Carried on the flat inside of an outlet's lid, this gasket seals to IP44 against a housing rim 1.2 mm thick that stops 1.9 mm short of the lid. From the housing's centre, y up, the rim's outside is 84.6 mm wide from y −42.3 to 22.5 with 2.6 mm corners, and the lid's skirt leaves room to 43.3 mm at the sides and bottom. At the bottom it also meets a soft foam block, x ±16 and y −42.8 to −37.3, with a 1.2 mm wall behind it, where two 6 mm cords pass between the block and this gasket. One corner lock holds the lid, so closing force must stay low; 30,000 a year.

Low force comes first, because the corner opposite the lock has only the lid's stiffness behind it. I choose very soft self-adhesive foam, 5 kPa at 25% squeeze. The rim's top covers about 300 × 1.2 = 360 mm². It sinks in deeper than 25%, to 37%, where such foam gives some 8 kPa, so it pushes back with about 3 N, which is still low. The foam block and the cords add their own push at the bottom.

The foam is 3 mm thick and the rim sinks in 1.1 mm, or 37%, which leaves some squeeze where the lid gives. The band is 3 mm wide and centred on the rim, with 0.9 mm to spare on either side; that is also the narrowest web a steel-rule die cuts well. At the bottom it widens into a pad 38 mm wide, up to y −36.1, that covers the foam block and the wall behind it. Ring and pad are one piece, so there is no joint to leak.

The part in CadQuery (millimetres):

```python
"""Lid gasket. At its free thickness; it lies over the splash rim, and is wider where it meets the cord seal."""

import cadquery as cq

RIB = 1.2
RIM_W, RIM_TOP, RIM_R = 84.6, 22.5, 2.6  # splash rim inside the lid's skirt
GASKET_BAND = 3
LID_GASKET_T = 3
SEAL_W = 32
SEAL_H = 5.5
SEAL_Y = -42.8


def band(width, y0, y1, radius):
    """A rounded rectangle on the centre line, from y0 up to y1."""
    return (
        cq.Workplane("XY")
        .center(0, (y0 + y1) / 2)
        .rect(width, y1 - y0)
        .extrude(LID_GASKET_T)
        .edges("|Z")
        .fillet(radius)
    )


def rim(grow):
    return band(RIM_W + 2 * grow, -RIM_W / 2 - grow, RIM_TOP + grow, RIM_R + grow)


result = (
    rim((GASKET_BAND - RIB) / 2)
    .cut(rim(-(GASKET_BAND + RIB) / 2))
    .union(band(SEAL_W + 2 * GASKET_BAND, SEAL_Y, SEAL_Y + SEAL_H + RIB, 1))
)
```
